In a small tracked robot, one piece must hold the drives down in the floor plate and carry the circuit board above them. From the table under the robot's centre (x right, y forward), the plate offers two 3.8 mm bosses with tops at z 12, at (8.6, 7.2) and (−8.6, −7.2), the first with a 1 mm key; to be held are four axle pins, tops at z 7.35, at y ±10, seated at x ±13.1 and ±20, two 8 mm motors at y ±15.6, z 7.8, whose leads rise at (−7.2, 16.4) and (7.2, −16.4), and a reader's two lugs at x ±4, y −2.2, z 8.6, leaning 15°, while belts run up to z 13.2 at x ±17.5. The reader's body, 6.6 mm wide, rises to z 13.6 between y −7.1 and 1. Under the board hang a 6 mm square power switch at (8, −0.5), down to z 11.5, and a 5 mm square buzzer at (−8, −0.5), down to z 12.5, where a 6.6 mm sound duct comes up from the plate to z 12.3. The board lies at z 15, with screws at (±14.2, 0) and 1.4 mm locating holes at (13, 10) and (−13, −10), and passes 12.5 N down over each outer pin end; 5,000 a year.

One ABS moulding replaces a set of separate straps, and all its holding faces look down, so it comes from a straight-pull mould.

A 1.4 mm deck lies just over the motors. Two saddles and a pad hold each motor, side walls shut the pins' inner seats, and two fingers cut at 15° bear on the reader's lugs.

Four arms bridge the belts with 0.4 mm to spare and come down on the outer pin ends. Their legs stand right under the board's load, so they are pressed and hardly bent: 12.5 / (1.3 × 3.5) = 2.7 MPa at their tips.

Collars 1 mm deep centre the piece on the two bosses. Only one is slit for the key, so it can't go on turned round.

Two 1.2 mm pegs locate the board, and two bosses with 6.2 mm deep pilot holes take its screws. Open notches let the motor leads up.

The part in build123d (millimetres):

```python
"""Motor clamp. Holds motors, pins and reader down in the base, and carries the board."""

import math
from build123d import *

UNDERSIDE = 1.6  # ground clearance
RIB = 1.2
RIB_DRAFT = 0.5
LEAD_IN = 0.3
PILOT_D = 1.35
CLEAR_D = 1.9
RECESS_D = 3.5
PILOT_DEEP = 6.2
BOSS_D = 3.8
CLAMP_SCREW = (8.6, 7.2)
KEY_T = 1
BOARD_SCREW = (14.2, 0)
BOARD_T = 1.2
BOARD_Z = 15
BOARD_TOP = BOARD_Z + BOARD_T
TONGUE_W = 10.8
PEG = (13, 10)
PEG_D = 1.2
WAY_X0 = TONGUE_W / 2
WAY_Y = 14.8
POWER_AT = (8, -0.5)
READER_Y = -0.3
READER_TILT = 15
READER = Plane((0, READER_Y, UNDERSIDE), x_dir=(1, 0, 0)).rotated((READER_TILT, 0, 0))  # the reader leans back, against glare
LUG_TOP = 7.2
LUG_W = 2.6
HOLDER = 6.6
TRACK_X, AXLE_Y = 35 / 2, 20 / 2
BELT_D, BELT_R = 2, 5.6  # cord, and the radius of its middle on the wheel
AXLE_Z = BELT_R + BELT_D / 2
WHEEL_W = 2.9
HUB_PROUD = 0.1
PIN_D = 1.5
SIDE_PLAY = 0.15
GEAR_W = 2.2
GEAR_X = TRACK_X - WHEEL_W / 2 - GEAR_W
BULKHEAD_X = GEAR_X - SIDE_PLAY - RIB / 2  # carries the pins' inner ends
POST_X, POST_W = TRACK_X + WHEEL_W / 2 + HUB_PROUD + SIDE_PLAY, 3.6  # carries their outer ends
SEAT_Z = AXLE_Z + PIN_D / 2
CENTRES, MOTOR_RISE = 5.7, 1.2  # the belt draws the wheel off by its play, so the gears run at 5.8
MOTOR_Y, MOTOR_Z = AXLE_Y + math.sqrt(CENTRES**2 - MOTOR_RISE**2), AXLE_Z + MOTOR_RISE
MOTOR_D = 8
FLANGE_T = 1.6
MOTOR_X = BULKHEAD_X - RIB / 2 - 0.1  # the gearbox's face
CRADLE_X, TAIL_CRADLE_X = MOTOR_X - FLANGE_T - 0.1 - RIB / 2, -4
LEAD_X = 7.2
DECK_Z, DECK_T, DECK_Y = MOTOR_Z + MOTOR_D / 2 + 0.2, 1.4, 19.6
DECK_X, DECK_TOP, HEAD_Z = BULKHEAD_X + RIB / 2, DECK_Z + DECK_T, DECK_Z + 1
ARM_Z, ARM_X = 2 * AXLE_Z + 0.4, 20.7
BAR_X, BAR_W = HOLDER / 2 + 0.25, 1.1
READER_WINDOW, SIDE_WINDOW = 14.8, 7.4
SIDES = (1, -1)
QUARTERS = [(sx, sy) for sx in SIDES for sy in SIDES]


def level(x, y, z, up=True):
    return Plane((x, y, z), x_dir=(1, 0, 0), z_dir=(0, 0, 1 if up else -1))


def across(x, y, z):
    """A sketch plane that looks along +x."""
    return Plane((x, y, z), x_dir=(0, 1, 0), z_dir=(1, 0, 0))


def block(x0, x1, y0, y1, z0, z1, draft=0, r=0, mode=Mode.ADD):
    """A rectangle drawn at z0 and extruded to z1, narrowing by its draft."""
    with BuildSketch(level((x0 + x1) / 2, (y0 + y1) / 2, z0, z1 > z0)) as outline:
        RectangleRounded(abs(x1 - x0), abs(y1 - y0), r) if r else Rectangle(abs(x1 - x0), abs(y1 - y0))
    extrude(outline.sketch, amount=abs(z1 - z0), taper=draft, mode=mode)


def rod(plane, d, length, draft=0, mode=Mode.ADD):
    """A circle drawn on the plane and extruded."""
    with BuildSketch(plane) as outline:
        Circle(d / 2)
    extrude(outline.sketch, amount=length, taper=draft, mode=mode)


def bore(plane, d, depth, lead=LEAD_IN):
    """A hole along the plane's normal, with a lead-in at its mouth."""
    rod(plane, d, depth, mode=Mode.SUBTRACT)
    rod(plane, d + 2 * lead, lead, 45, Mode.SUBTRACT)


inner = DECK_X - RIB
with BuildPart() as clamp:
    with BuildSketch(Plane.XY.offset(DECK_Z)):
        RectangleRounded(2 * DECK_X, 2 * DECK_Y, 1.5)
        RectangleRounded(2 * BAR_X, READER_WINDOW, 0.6, mode=Mode.SUBTRACT)
        with Locations(*[(s * (BAR_X + BAR_W + inner - 0.3) / 2, POWER_AT[1]) for s in SIDES]):
            RectangleRounded(inner - 0.3 - BAR_X - BAR_W, SIDE_WINDOW, 0.6, mode=Mode.SUBTRACT)
        # An open notch over each encoder, for its lead
        with Locations(*[(-s * LEAD_X, s * DECK_Y) for s in SIDES]):
            RectangleRounded(2 * (LEAD_X - WAY_X0), 2 * (DECK_Y - WAY_Y), 0.6, mode=Mode.SUBTRACT)
    extrude(amount=DECK_T)
    # Two fingers bear on the reader's lugs
    lug_y = READER.offset(LUG_TOP).origin.Y
    with BuildPart():
        for s in SIDES:
            block(s * BAR_X, s * (BAR_X + BAR_W), lug_y - LUG_W / 2, lug_y + LUG_W / 2, DECK_Z, SEAT_Z, RIB_DRAFT)
        split(bisect_by=READER.offset(LUG_TOP), keep=Keep.TOP)
    for s in SIDES:
        # The side wall shuts the pins' inner seats
        block(s * inner, s * DECK_X, -AXLE_Y - 2.2, AXLE_Y + 2.2, DECK_Z, SEAT_Z, RIB_DRAFT)
        # Two saddles on the motor, and a pad on its square flange
        for x in (CRADLE_X, TAIL_CRADLE_X):
            block(s * x - RIB / 2, s * x + RIB / 2, s * MOTOR_Y - 3.7, s * MOTOR_Y + 3.7, DECK_Z, MOTOR_Z + 2.5)
            rod(across(s * x - RIB / 2, s * MOTOR_Y, MOTOR_Z), MOTOR_D, RIB, mode=Mode.SUBTRACT)
        block(s * (CRADLE_X + RIB / 2), s * MOTOR_X, s * MOTOR_Y - 3.7, s * MOTOR_Y + 3.7, DECK_Z, MOTOR_Z + MOTOR_D / 2)
        # A collar centres on each boss of the base
        x, y = s * CLAMP_SCREW[0], s * CLAMP_SCREW[1]
        rod(level(x, y, DECK_Z, False), BOSS_D + 2, 1)
        bore(level(x, y, DECK_Z - 1), BOSS_D, 1)
        rod(level(x, y, DECK_Z), CLEAR_D, DECK_T, mode=Mode.SUBTRACT)
        rod(level(x, y, HEAD_Z), RECESS_D, DECK_T, mode=Mode.SUBTRACT)
        # Boss for the board's screw
        x, y = s * BOARD_SCREW[0], s * BOARD_SCREW[1]
        rod(level(x, y, DECK_TOP), BOSS_D, BOARD_Z - DECK_TOP)
        rod(level(x, y, DECK_TOP, False), BOSS_D, DECK_TOP - BOARD_Z + PILOT_DEEP + 0.9, 1)
        bore(level(x, y, BOARD_Z, False), PILOT_D, PILOT_DEEP, 0.2)
    # One collar is slit for the key on its boss
    block(CLAMP_SCREW[0] - BOSS_D, CLAMP_SCREW[0], CLAMP_SCREW[1] - KEY_T / 2 - 0.1, CLAMP_SCREW[1] + KEY_T / 2 + 0.1, DECK_Z, DECK_Z - 1, mode=Mode.SUBTRACT)
    # Four arms reach over the belts and shut the pins' outer seats
    for sx, sy in QUARTERS:
        y0, y1 = sy * AXLE_Y - POST_W / 2, sy * AXLE_Y + POST_W / 2
        block(sx * (inner - 0.3), sx * DECK_X, y0, y1, DECK_TOP, ARM_Z)
        block(sx * (inner - 0.3), sx * ARM_X, y0, y1, ARM_Z, BOARD_Z)
        block(sx * (POST_X + 0.1), sx * ARM_X, y0, y1, ARM_Z, SEAT_Z, RIB_DRAFT)
    # Two pegs locate the board and, reaching 1 mm above it, the battery tray that stands on it
    for s in SIDES:
        rod(level(s * PEG[0], s * PEG[1], BOARD_Z), PEG_D, BOARD_T + 0.7)
        rod(level(s * PEG[0], s * PEG[1], BOARD_TOP + 0.7), PEG_D, LEAD_IN, 30)

result = clamp.part
```
